A belt pulley outside a robot's forearm drives the wrist's reducer inside it. This part joins the two.

Distances in mm from the forearm's middle plane, outward:
- Reducer hub: D-shaped bore of 8, flat 0.8 deep, engaged from 16 to 24.5. One M3 screw pulls it against the part's inner end.
- Two ball bearings, 8 × 19 × 6, at 28 to 34 and 35 to 41. Their inner rings are 11.5 across, pressed on from opposite ends.
- Pulley: D-shaped bore of 8, flat 0.8 deep, from 42.5 to 52.5.
- Torque: 0.67 N m at most, in both directions. Belt pull 56 N.
- Speed: up to 4,000 rpm.
- Grease at the inner end. 1,000 a year.

Torque is no trouble for an 8 mm shaft. Even at the flat with the screw hole, taken as 7.2 mm round with a 3 mm bore, shear is under 10 MPa. What wears is the flat: it reverses all day, at up to about 42 MPa on its loaded edge. So I turn the shaft from 42CrMo4, harden it to 48 HRC and grind it.

It is 36.5 mm long. A collar 10 mm across and 1 mm wide parts the bearings; each is pressed against it from its own end, and it stays below the 11.5 mm inner rings. The bearing seats are ground to 8.008 mm for the press. The ends are 7.98 mm, so hub and pulley slide on.

Both flats are 0.8 mm deep and face the same way. An M3 thread 7 mm deep takes the hub's screw.

The model, in build123d:

```python
"""J5 input shaft."""

import math
from collections import namedtuple
from build123d import *

CUT = Mode.SUBTRACT
CENTRE = ((0, 0),)
PITCH = {2.5: 0.45, 3: 0.5, 4: 0.7, 5: 0.8, 6: 1, 8: 1.25, 10: 1.5, 12: 1.75}
LEAD_IN = 0.4


def polar(r, angle, about=(0, 0)):
    return about[0] + r * math.cos(math.radians(angle)), about[1] + r * math.sin(math.radians(angle))


def point(axis, level, spot=(0, 0)):
    """A spot gives the other two of x, y, z, in that order."""
    k = "XYZ".index(axis[-1])
    return Vector(*spot[:k], level, *spot[k:])


def heading(way):
    return point(way, -1 if way[0] == "-" else 1)


def plane(axis, level):
    return Plane(point(axis, level), x_dir=point(axis, 0, (1, 0)), z_dir=heading("-Y" if axis == "Y" else axis))


def seat(way, level, spot=(0, 0), angle=0):
    """A place on a face: its z points out of the face, its x at that angle among the face's spots."""
    return Plane(point(way, level, spot), x_dir=point(way, 0, polar(1, angle)), z_dir=heading(way)).location


class Holes(namedtuple("Holes", "way level spots d depth kind turn", defaults=["plain", 0])):
    """Like holes in the face that looks that way, turned about z by turn. kind: plain, flat, reamed, bored, tapped, tapped flat or tapped through."""

    def seats(self, lift=0):
        return [Rot(0, 0, self.turn) * seat(self.way, self.level, s) * Pos(0, 0, lift) for s in self.spots]

    def threads(self):
        return [{"male": False, "d": self.d, "pitch": PITCH[self.d], "from": a.position, "to": b.position} for a, b in zip(self.seats(), self.seats(-self.depth))]

    @property
    def floor(self):
        return self.level + (self.depth if self.way[0] == "-" else -self.depth)

    @property
    def pilot(self):
        """Diameter and full depth of the drill that goes first."""
        if self.kind.startswith("tapped"):
            return round(self.d - PITCH[self.d] + 0.001, 1), self.depth + 2 * PITCH[self.d] * (self.kind != "tapped through")
        return (self.d - (0.2 if self.d > 4 else 0.1), self.depth + 1) if self.kind == "reamed" else (self.d, self.depth)


def oblong(u0, u1, v0, v1, r=0):
    with BuildSketch(mode=Mode.PRIVATE) as s:
        with Locations(((u0 + u1) / 2, (v0 + v1) / 2)):
            RectangleRounded(u1 - u0, v1 - v0, r) if r else Rectangle(u1 - u0, v1 - v0)
    return s.sketch


def polygon(points):
    """Corners (u, v), or (u, v, radius) where they are rounded."""
    with BuildSketch(mode=Mode.PRIVATE) as s:
        with BuildLine():
            Polyline(*[p[:2] for p in points], close=True)
        make_face()
        for u, v, r in (p for p in points if any(p[2:])):
            fillet(s.vertices().sort_by_distance((u, v, 0))[0], r)
    return s.sketch


def pad(sketch, axis, start, end, mode=Mode.ADD):
    """Extrudes a sketch between two levels of an axis."""
    return extrude(plane(axis, min(start, end)) * sketch, amount=abs(end - start), dir=heading(axis), mode=mode, clean=False)


def spun(profile, axis="Z", spots=CENTRE, mode=Mode.ADD, at=Location()):
    """Revolves a closed profile of (diameter, level), or (diameter, level, radius), about each spot."""
    solid = revolve(Plane.XZ * polygon([(p[0] / 2, *p[1:]) for p in profile]), Axis.Z, mode=Mode.PRIVATE).solid()
    add([at * seat(axis, 0, s, 97) * solid for s in spots], mode=mode, clean=False)


def drill(*patterns, at=Location()):
    tools = []
    for h in patterns:
        (d, deep), r = h.pilot, h.d / 2
        outline = [(0, 0), *([(r + LEAD_IN, 0), (r, -LEAD_IN)] if h.kind == "bored" else [(r, 0)]), (r, -h.depth)]
        outline += [(d / 2, -h.depth), (d / 2, -deep), (0, -deep - 0.3 * d * (h.kind != "tapped flat"))] if deep > h.depth else [(0, -h.depth)]
        tool = revolve(Plane.XZ * polygon(outline), Axis.Z, mode=Mode.PRIVATE).solid()
        tools += [at * place * Rot(0, 0, 97) * tool for place in h.seats()]
    add(tools, mode=CUT, clean=False)


def steps(start, *runs, inside=False, lead=LEAD_IN):
    """One side of a turned section, from runs of (diameter, end level); each edge that stands out has a lead-in."""
    way, line = (2 if inside else -2), []
    for k, (d, end) in enumerate(runs):
        first, last = (not 0 <= j < len(runs) or (runs[j][0] - d) * way > 6 * lead for j in (k - 1, k + 1))
        line += [(d + way * lead, start), (d, start + lead)] if first and lead else [(d, start)]
        line += [(d, end - lead), (d + way * lead, end)] if last and lead else [(d, end)]
        start = end
    return line


def turned(outside, inside=None):
    spun(outside + (inside[::-1] if inside else [(0, outside[-1][1]), (0, outside[0][1])]))


FLAT_DEPTH = 0.8  # on driving shafts
SLIM_BRAKE = 12
Motor = namedtuple("Motor", "frame corner_d pilot_d pcd screws screw flange shaft_d shaft body brake encoder")
MOTOR = {"J1": Motor(60, 78, 50, 70, 4, 4, 6, 14, 30, 66, 0, 20), "J2": Motor(60, 78, 50, 70, 4, 4, 6, 14, 30, 102, 40, 20),
         "J3": Motor(60, 78, 50, 70, 4, 4, 6, 14, 22, 66, 34, 18), "J4": Motor(40, 53, 30, 46, 2, 3, 5, 8, 17.5, 54, 34, 15),
         "J5": Motor(40, 53, 30, 46, 2, 3, 5, 8, 13.5, 54, SLIM_BRAKE, 15), "J6": Motor(40, 53, 30, 46, 2, 3, 5, 8, 13.5, 42, SLIM_BRAKE, 15)}
SMALL_PLATE = 3
FOREARM_SIDE = 39
BEARING_698 = (8, 19, 6, 11.5)
BEARING_FIT = 0.008
SEAT_8 = BEARING_698[0] + BEARING_FIT
SLIDE_8 = 7.98
CIRCLIP_WIDTH = 1.1
J5_SHAFT_TIP, J5_BEARINGS = 16, (28, 35)
CAP_FLANGE = 3
PULLEY_FROM, PULLEY_TO = FOREARM_SIDE + SMALL_PLATE + 0.5, FOREARM_SIDE + MOTOR["J5"].shaft
CAP_TOP = FOREARM_SIDE + CAP_FLANGE
J5_CLIP = J5_BEARINGS[0] - CIRCLIP_WIDTH
j5_shaft_outside = steps(J5_SHAFT_TIP, (SLIDE_8, J5_CLIP), (SEAT_8, J5_BEARINGS[0] + BEARING_698[2]), (10, J5_BEARINGS[1]), (SEAT_8, CAP_TOP), (SLIDE_8, PULLEY_TO), lead=0.3)
J5_SHAFT_FLATS = [(8, J5_SHAFT_TIP, 25), (8, PULLEY_FROM, PULLEY_TO)]
j5_shaft_tap = Holes("-Z", J5_SHAFT_TIP, CENTRE, 3, 7, "tapped")


def flat(d, start, end):
    pad(oblong(d / 2 - FLAT_DEPTH, d, -d, d), "Z", start, end, CUT)


with BuildPart() as p:
    turned(j5_shaft_outside)
    for size in J5_SHAFT_FLATS:
        flat(*size)
    drill(j5_shaft_tap)

result = p.part
```
